A switch cabinet hangs behind the chain case at the rear of a feed mixer, and needs something to hang on.

Datum: the cabinet's centre for x and height; the outer face of the machine's rear wall for depth.
- Cabinet: 400 mm wide, 600 mm high, about 40 kg with its contents. Its back stands 225 mm behind the wall.
- It has four 9 mm fixing holes for M8 screws, 180 mm either side of centre, at heights +220 and -270. They are reached only from inside the cabinet.
- The rear wall runs up to height +302. A ledge 12 mm thick lies on its top edge and reaches 45 mm out behind it.
- The chain case's flat rear plate lies 215 mm behind the wall. It covers the lower part of this area, up to about -95 at the centre.
- A display's post, 30 mm in diameter, stands on top at x -80, 125 mm behind the wall.
- The machine shakes while it mixes.

The cabinet can be held in two places, the case's plate low down and the rear wall high up. One plate with a single fold reaches both. It is laser-cut from 10 mm S355, folded on a 15 mm inside radius and welded at each.

The upright leg is as wide as the cabinet, 400 mm, and lies against the case's rear plate at its foot. The top leg runs 225 mm forward to the wall at height +295. That closes the frame against shaking and gives the display's post a flat seat. The wall's ledge leaves only 7 mm above this leg, so its weld to the wall runs along the underside, reached from both sides and through the plate's window.

The cabinet's screws are reached only from inside, so there can be no nuts behind. The carrier has M8 threads, and 10 mm of plate gives them more than a diameter. The upper pair sits 50 mm below the start of the bend. A 280 x 400 mm window takes out nearly 9 kg and leaves strips 60 mm wide for the screws.

The model, in build123d:

```python
"""Cabinet carrier.

x runs from the cabinet's centre. y runs to the rear from the machine's front; the rear wall's outer face is at 3515.
z runs up from the ground; the cabinet's centre is at 1480.
"""

from build123d import *

SIDES = (-1, 1)  # right, left
SEAM = 0.05  # root gap of welds beside folded or pressed pieces
END_T = 15
REAR_Y = 3500  # inner face of the rear wall
BACK_Y = REAR_Y + END_T
CASE_DEPTH = 200
FRAME_T = 15
CASE_BACK = BACK_Y + CASE_DEPTH + FRAME_T
CABINET = (400, 600, 210)
CABINET_AT = (-355, 1480)
CABINET_BOLTS = (180, 270)
CARRIER_PLATE_T, CABINET_CARRIER_TOP = 10, 1775
DOWN = (Align.CENTER, Align.CENTER, Align.MAX)


def outline(points, plane=Plane.XY):
    """A closed sketch through points (x, y); a third figure rounds that corner, a negative one chamfers it."""
    area = sum(a[0] * b[1] - b[0] * a[1] for a, b in zip(points, points[1:] + points[:1]))
    with BuildSketch(plane) as sketch:
        Polygon(*[p[:2] for p in (points if area > 0 else points[::-1])], align=None)
        for x, y, size in (p for p in points if len(p) == 3):
            corner = sketch.vertices().sort_by_distance((x, y, 0))[0]
            fillet(corner, size) if size > 0 else chamfer(corner, -size)
    return sketch.sketch


def shifted(points, by, closed=False):
    """The line through points, moved to its left."""
    ways = [(Vector(*b) - Vector(*a)).normalized() for a, b in zip(points, points[1:] + points[:closed])]
    normals = [Vector(-w.Y, w.X) for w in ways]
    pairs = zip(normals[-1:] + normals, normals) if closed else zip(normals[:1] + normals, normals + normals[-1:])
    return [tuple(Vector(*p) + (a + b) * (by / (1 + a.dot(b))))[:2] for p, (a, b) in zip(points, pairs)]


def folded(points, t, r, plane=Plane.XY):
    """The section of a sheet: one face runs through points, the metal lies to the left, bends have the inside radius r."""
    other = shifted(points, t)
    left = [(b[0] - a[0]) * (c[1] - b[1]) > (b[1] - a[1]) * (c[0] - b[0]) for a, b, c in zip(points, points[1:], points[2:])]
    face = [points[0], *[(*p, r + t * k) for p, k in zip(points[1:], left)], points[-1]]
    back = [other[0], *[(*p, r + t * (not k)) for p, k in zip(other[1:], left)], other[-1]]
    return outline(face + back[::-1], plane)


def rounded(w, h, r, at=(0, 0), plane=Plane.XY):
    with BuildSketch(plane) as sketch:
        with Locations(at):
            RectangleRounded(w, h, r)
    return sketch.sketch


def corners(x, y):
    return [(a * x, b * y) for a in SIDES for b in SIDES]


def aim(point, z, x=None):
    return Plane(origin=point, x_dir=x, z_dir=z).location


def bores(d, depth, places):
    with Locations(*places):
        Cylinder(d / 2, depth, align=DOWN, mode=Mode.SUBTRACT)


CABINET_SCREWS = [(x, min(z, 220)) for x, z in corners(*CABINET_BOLTS)]

back, low = CASE_BACK + CARRIER_PLATE_T, CABINET_AT[1] - CABINET[1] / 2
with BuildPart() as part:
    extrude(folded([(back, low), (back, CABINET_CARRIER_TOP), (BACK_Y + SEAM, CABINET_CARRIER_TOP)], CARRIER_PLATE_T, 15, Plane.YZ), CABINET[0] / 2, both=True)
    extrude(rounded(CABINET[0] - 120, CABINET[1] - 200, 30, (0, CABINET_AT[1]), Plane.XZ.offset(-back)), CARRIER_PLATE_T, mode=Mode.SUBTRACT)
    bores(8, CARRIER_PLATE_T, [aim((x, back, CABINET_AT[1] + z), (0, 1, 0)) for x, z in CABINET_SCREWS])

result = part.part
```
